Servo motor shaft, 3000 rpm. Stations run rearward from the flange face.

- Output: plain end 38 k6, from -80 to 0, M12 centre thread.
- Front bearing: bore 40, stations 16 to 34, inner ring 52 outside, pushed rearward by a spring.
- Rotor core: sheets of bore 45.04 from 46 to 99, driven by a 14 x 9 x 50 key. Against each end sits a shrunk ring of bore 44.94, 6 thick. Core and rings go on from the rear.
- Rear bearing: bore 30, stations 140 to 156, locates the shaft; inner ring 40 outside, held by a 30 x 1.5 circlip.
- Resolver rotor: bore 10, length 16.1, from 167.5, bonded and clamped by an M4 screw and washer.

Loads are 107 Nm, 1500 N across station -40 and 500 N along the axis. 5000 a year.

The diameters fall away from one collar, so every piece goes on from its own end. The collar is 51 across, from 34 to 40: the front bearing seats on one face and the first ring on the other.

C45 bar is enough. The side load bends the shaft with 1500 N x 65 mm = 98 Nm at the front bearing. With 107 Nm of torque that makes about 22 MPa beside it, and about the same at the foot of the 38 end.

It is turned from both ends, the keyseat is milled, and all seats are ground between the centres. Each ground step ends in an undercut 0.3 deep, so the wheel can run out and the bearings seat square.

Behind the core the shaft drops to 38, which leaves a 4 mm shoulder for the rear bearing. The resolver's stub is 15.5 long, 0.6 less than the rotor on it, so the washer clamps the rotor and not the shaft. It is 9.98 across, to leave a film of bond.

CAD program (CadQuery, mm):

```python
"""Shaft."""

from math import radians, tan
import cadquery as cq

FRONT_LEN, REAR_LEN = 46, 62
SHEET_T, SHEETS = 0.5, 106
STACK = SHEET_T * SHEETS  # with its varnish; a sheet more or less brings each stack within 0.25 of it
REAR_AT = FRONT_LEN + STACK
WALL = 5
LEAD_IN = 0.5
FRONT_BEARING = (40, 80, 18, 52, 68, 12)  # 6208, floating
REAR_BEARING = (30, 62, 16, 40, 52, 9)  # 6206, locating
FRONT_BEARING_AT = 16
REAR_FLOOR = REAR_LEN - WALL
REAR_BEARING_AT = REAR_AT + REAR_FLOOR - REAR_BEARING[2]
SHAFT_CLIP_T, SHAFT_GROOVE_D, SHAFT_GROOVE_W = 1.5, 28.6, 1.6  # DIN 471, 30 x 1.5
SHAFT_CLIP_AT = REAR_BEARING_AT + REAR_BEARING[2]
LAND_H = 0.5
CAP_T = 6
CAP_SEAT, CAP_TOP = REAR_LEN + LAND_H, CAP_T + LAND_H
CAP_GAP = 0.5  # under its flange, so that the spigot bears on the bearing
CAP_AT = REAR_AT + CAP_SEAT + CAP_GAP
CORE_SEAT_D = 45
RING_T = 6
KEY_W = 14
KEY_H = 9
KEY_LEN = 50
KEY_DEPTH = 5.5
KEYSEAT_W = KEY_W - 0.04  # P9
RESOLVER_BORE = 10
RESOLVER_PILOT = 1
RESOLVER_AT = CAP_AT + CAP_TOP - RESOLVER_PILOT
STUB_PLAY = 0.02  # for the retaining compound
END_D, END_LEN, END_CHAMFER = 38, 80, 1.5
CENTRE_D, CENTRE_CONE, CENTRE_TAP_DEPTH, CENTRE_DRILL_DEPTH = 12, 14, 28, 37
JOURNAL_GRIP, UNDERCUT_W, UNDERCUT = 0.01, 1.5, 0.3  # journals k5, shaft end k6
COLLAR_D, NECK_D, TAIL_D, STUB_LEN = 51, 38, 16, 15.5
STUB_SCREW_D = 4
STUB_CONE = 5
STUB_TAP_DEPTH = 10
STUB_DRILL_DEPTH = 13
SHAFT_END, JOURNAL_END = RESOLVER_AT + STUB_LEN, SHAFT_CLIP_AT + 5
COLLAR_FROM, COLLAR_TO = FRONT_BEARING_AT + FRONT_BEARING[2], FRONT_LEN - RING_T
FRONT_STEPS = [(END_D + JOURNAL_GRIP, -END_LEN, 0, END_CHAMFER, True), (FRONT_BEARING[0] + JOURNAL_GRIP, 0, COLLAR_FROM, LEAD_IN, True)]
REAR_STEPS = [
    (RESOLVER_BORE - STUB_PLAY, SHAFT_END, RESOLVER_AT, LEAD_IN, True),
    (TAIL_D, RESOLVER_AT, JOURNAL_END, LEAD_IN, False),
    (REAR_BEARING[0] + JOURNAL_GRIP, JOURNAL_END, REAR_BEARING_AT, 1, True),
    (NECK_D, REAR_BEARING_AT, REAR_AT + RING_T + 2, LEAD_IN, False),
    (CORE_SEAT_D, REAR_AT + RING_T + 2, COLLAR_TO, 1, True),
]
TAP_DRILL = {3: 2.5, 4: 3.3, 5: 4.2, 8: 6.8, 12: 10.2}
DRILL_POINT = 140


def slope(angle):
    return tan(radians(angle))


def half_section(corners):
    """An outline of (radius, z) corners, to be revolved about z."""
    return cq.Workplane("XZ").polyline(corners).close()


def centre_hole(diameter, cone, depth, drill, drill_depth):
    """A tapped 60 degree centre that goes down from z = 0, and ends in the point of its drill."""
    point = drill / 2 / slope(DRILL_POINT / 2)
    return half_section([
        (0, 0),
        (cone / 2, 0),
        (diameter / 2, -(cone - diameter) / 2 / slope(30)),
        (diameter / 2, -depth),
        (drill / 2, -depth),
        (drill / 2, -drill_depth),
        (0, -drill_depth - point),
    ]).revolve(360, (0, 0, 0), (0, 1, 0))


def step_corners(steps):
    """The shaft from one end to the collar: a chamfer on each step, an undercut where a ground step meets its shoulder."""
    corners = []
    for diameter, start, shoulder, edge, ground in steps:
        r, way = diameter / 2, 1 if shoulder > start else -1
        relief = shoulder - way * UNDERCUT_W
        corners += [(r - edge, start), (r, start + way * edge)]
        corners += [(r, relief), (r - UNDERCUT, relief), (r - UNDERCUT, shoulder)] if ground else [(r, shoulder)]
    return corners + [(COLLAR_D / 2, shoulder)]


KEY_FLOOR = cq.Plane(origin=(0, CORE_SEAT_D / 2 - KEY_DEPTH, FRONT_LEN + STACK / 2), xDir=(0, 0, 1), normal=(0, 1, 0))

shaft = half_section(
    [(0, -END_LEN), *step_corners(FRONT_STEPS), *step_corners(REAR_STEPS)[::-1], (0, SHAFT_END)]
).revolve(360, (0, 0, 0), (0, 1, 0))

clip_groove = (
    cq.Workplane("XY")
    .workplane(offset=SHAFT_CLIP_AT + SHAFT_CLIP_T)
    .circle(NECK_D / 2)
    .circle(SHAFT_GROOVE_D / 2)
    .extrude(-SHAFT_GROOVE_W)
)
shaft = shaft.cut(clip_groove)

# tapped 60 degree centres in both ends
front_centre = (
    centre_hole(CENTRE_D, CENTRE_CONE, CENTRE_TAP_DEPTH, TAP_DRILL[CENTRE_D], CENTRE_DRILL_DEPTH)
    .rotate((0, 0, 0), (1, 0, 0), 180)
    .translate((0, 0, -END_LEN))
)
stub_centre = centre_hole(
    STUB_SCREW_D, STUB_CONE, STUB_TAP_DEPTH, TAP_DRILL[STUB_SCREW_D], STUB_DRILL_DEPTH
).translate((0, 0, SHAFT_END))
shaft = shaft.cut(front_centre).cut(stub_centre)

# keyseat under the rotor core
keyseat = cq.Workplane(KEY_FLOOR).slot2D(KEY_LEN, KEYSEAT_W).extrude(KEY_H)
shaft = shaft.cut(keyseat)

result = shaft
```
